Walls must not touch the blades of a 22 g indoor quadcopter, so each rotor needs a guard that meets a flat wall at least 5 mm before the blade tips do. Heights run from the floor and distances from the motor axis: the tips sweep a 19.3 mm radius with nothing below 22.5 mm, the motor is a 6 mm can in a housing 8.6 mm across that parts at 14.2 mm, and a 5.3 mm cap sits on the housing's outer side at 14.5 mm, out to 8.2 mm. The guard is set in from above before the housing's upper half closes, may reach 35 mm toward either side of the aircraft, and takes 0.9 N up or down anywhere along it in a tilted landing; 800,000 are needed a year.

I choose a bow outside the rotor, on two struts. It is polypropylene, injection moulded, which bends in a knock before it cracks.

The bow's outer face stands 26.7 mm from the axis, 7.4 mm beyond the tips. It spans 34 mm and lies at 18.8 mm, below the blades.

The struts spread at 22.5° each way, so the cap fits between them. They leave the housing just above its joint, 1.6 mm wide and 2.3 mm deep, and slim down toward the bow. With 0.9 N at the bow's tip, the nearer strut takes about 1.18 times that on a 23 mm lever: 24.4 N mm / 0.95 mm³ = 25.7 MPa, close under the material's yield of about 30.

Inside the housing an open collar, 1.6 mm high and 0.8 mm thick at its back, joins the struts behind the can. It slides down the can, and the two halves of the housing shut it in.

The part in CadQuery (millimetres):

```python
"""Guard. About the motor axis, at its height over the floor; x points outward."""

import math
import cadquery as cq

SEAM = 14.2
MOTOR_D = 6
BOW_REACH, BOW_R, BOW_Z = 26, 37, 18.8
BOW_ANGLE = 27.3  # each way
BOW_W, BOW_H = 1.4, 1.9
STRUT_ANGLE = 22.5
STRUT_ROOT = (0.9, 3)  # where it runs into the collar
STRUT_ROWS = [(2.9, 15.35, 1.6, 2.3), (13.7, 16.9, 1.5, 1.9), (24.6, 18.8, 1.35, 1.55)]  # along it, height, width, depth
STRUT_BLEND = 0.5
COLLAR_D, COLLAR_BACK = 7.3, 0.25  # a band that joins the struts behind the can, inside the pod; its centre lies toward the arm
COLLAR_H, COLLAR_SUNK = 1.6, 0.9  # it lies in a rebate of each shell, so deep in the lower one
COLLAR_END = 1.9  # outward of the motor axis; the rebate's ends set the guard's direction
COLLAR_PLAY = 0.04  # in the shells, which so take a knock before the can does


def upright(origin, angle):
    """An upright plane that faces this way in plan; its y is the height over the floor."""
    x, y = math.cos(math.radians(angle)), math.sin(math.radians(angle))
    return cq.Plane(origin=(*origin, 0), xDir=(-y, x, 0), normal=(x, y, 0))


def strut_plane(hand):
    return upright((STRUT_ROOT[0], hand * STRUT_ROOT[1]), hand * STRUT_ANGLE)


def strut_section(hand, run, z, width, depth):
    """The outline of a strut, so far along it."""
    return cq.Workplane(strut_plane(hand)).workplane(offset=run).moveTo(0, z).slot2D(depth, width, 90)


def collar(play=0.0):
    """The band that joins a guard's struts behind the can, as a solid; with play, its rebate in the shells."""
    r, h = COLLAR_D / 2 + play, COLLAR_H + 2 * play
    ring = (
        cq.Workplane("XZ", origin=(-COLLAR_BACK, 0, SEAM - COLLAR_SUNK - play))
        .polyline([(0, 0), (r - 0.12, 0), (r, 0.45), (r, h - 0.45), (r - 0.12, h), (0, h)])  # lead-in
        .close()
        .revolve(360, (0, 0), (0, 1))
    )
    beyond = (
        cq.Workplane("YZ", origin=(COLLAR_END + play, 0, SEAM))
        .rect(2 * COLLAR_D, 2 * COLLAR_D)
        .extrude(COLLAR_D)
    )
    return ring.cut(beyond)


def strut_joint(edge):
    """Whether an edge lies where a strut meets the bow."""
    middle = edge.positionAt(0.5)
    spot = strut_plane(math.copysign(1, middle.y)).toLocalCoords(middle)
    return edge.Length() < 2 * BOW_H * math.pi and abs(spot.x) < BOW_W and spot.z > STRUT_ROWS[1][0] + BOW_H


centre = BOW_REACH - BOW_R
guard = (
    cq.Workplane(upright((centre, 0), 90 - BOW_ANGLE))
    .moveTo(-BOW_R, BOW_Z)
    .ellipse(BOW_W / 2, BOW_H / 2)
    .revolve(2 * BOW_ANGLE, (0, 0), (0, 1))
    .faces("%PLANE")
    .edges()
    .fillet(0.35)
)
for hand in (1, -1):
    sections = [strut_section(hand, *row).val() for row in STRUT_ROWS]
    guard = guard.union(cq.Workplane(obj=cq.Solid.makeLoft(sections)))
guard = guard.edges().filter(strut_joint).fillet(STRUT_BLEND)

run, z, width, depth = STRUT_ROWS[0]
for hand in (1, -1):  # the level roots, which pass through the pod's wall
    guard = guard.union(strut_section(hand, 0, z, width, depth).extrude(run))
guard = guard.union(collar())
guard = guard.cut(cq.Workplane("XY").circle(MOTOR_D / 2 + 2 * COLLAR_PLAY).extrude(BOW_Z))

result = guard
```
